Door for the battery cabinet of an outdoor carrier. The datum is the middle of the opening, at the cabinet's outer face. Across counts positive away from the hinges.

- The opening is 334 mm wide and 214 mm high. The door lies flush in it.
- A soft foam seal, 6 mm thick, runs round inside the opening, from 1.2 to 8 mm in from its edge. Its face is 9 mm behind the cabinet's face and wants to be pressed in by 1 to 2 mm.
- Two surface hinges use M4 screws at -150 across, at heights of -85, -61, 63 and 87.
- A swing-handle lock at 101 across needs 18 mm bosses let through at heights of 10 and -35, and M4 screws at -6 and -52.
- The lock holds one edge only, yet the seal must close all round.
- Rain, dust, knocks.
- 50 a year.

One latch and two hinges must press a seal along the whole edge, so the door needs stiff borders. A shallow pan gives these from thin sheet: 1.5 mm DC01, laser-cut, folded on all four sides and welded shut at the corners.

The pan measures 330 x 210 mm, which leaves a 2 mm gap all round. It is 10.5 mm deep. The edges of its flanges therefore reach 1.5 mm past the face of the foam and sink into it, as a line of contact that soft foam can follow. The flanges lie 2 to 3.5 mm inside the opening's edge, so they meet the foam over their full thickness, but only 0.8 mm from its outer edge. The door is therefore centred in the opening, with an even gap, before the hinge screws are tightened.

The hinge and lock screws have 4.5 mm holes, and the two bosses 18.5 mm. All are cut flat with the outline, before folding, so the lock and the hinges keep their distance. The door is powder-coated by itself, before its hardware is fitted.

The part in OpenSCAD (millimetres):

```openscad
// Right front door.

$fn = 96;

CLEARANCE_4 = 4.5;
DOOR_T = 1.5;
DOOR_DEPTH = 10.5;
OPENING = [[-386, 353], [-52, 567]];  // opposite corners
DOOR_GAP = 2;
PAN_SEAM = 0.15;
HINGE_HOLES = 24;
HINGE_Y = -381;
HINGE_Z = [387, 535];
LATCH_AT = [-118, 470];  // the spindle
LOCK_DROP = 45;
LOCK_D = 18;
SPINDLE_BUSH = 18;
LATCH_SCREW_DROP = [16, 62];

OPENING_AT = (OPENING[0] + OPENING[1]) / 2;
// Where the bends begin.
inset = DOOR_GAP + 2 * DOOR_T;
pan = OPENING[1] - OPENING[0] - 2 * [inset, inset];

function arc(r, from, to, centre) =
    let (steps = $fn / 4)
    [for (i = [0:steps])
        let (a = from + (to - from) * i / steps)
        centre + r * [cos(a), sin(a)]];

// The section of a bent sheet, with inside radius t.
module folded(t, depth) {
    polygon(concat(
        [[-2 * t, depth]],
        arc(2 * t, 180, 270, [0, 2 * t]),
        [[t, 0], [t, t]],
        arc(t, 270, 180, [0, 2 * t]),
        [[-t, depth]]
    ));
}

module hinge_holes() {
    for (z = HINGE_Z, up = [1, -1])
        translate([HINGE_Y + HINGE_HOLES / 2, z + up * HINGE_HOLES / 2])
            circle(d = CLEARANCE_4);
}

module door_floor() {
    difference() {
        square(pan, center = true);
        translate(-OPENING_AT) {
            hinge_holes();
            translate(LATCH_AT) {
                for (drop = LATCH_SCREW_DROP)
                    translate([0, -drop]) circle(d = CLEARANCE_4);
                circle(r = SPINDLE_BUSH / 2 + 0.25);
                translate([0, -LOCK_DROP]) circle(r = LOCK_D / 2 + 0.25);
            }
        }
    }
}

// A flange along x, with its bend and its straight part, which closes the corners.
module pan_flange(length) {
    t = DOOR_T;
    reach = t - PAN_SEAM;
    rotate([90, 0, 90])
        linear_extrude(length) folded(t, DOOR_DEPTH);
    translate([-reach, -2 * t, 2 * t])
        cube([length + 2 * reach, t, DOOR_DEPTH - 2 * t]);
}

union() {
    linear_extrude(DOOR_T) door_floor();
    for (side = [0:3]) {
        length = pan[side % 2];
        across = pan[(side + 1) % 2];
        rotate([0, 0, 90 * side])
            translate([-length / 2, -across / 2, 0])
                pan_flange(length);
    }
}
```
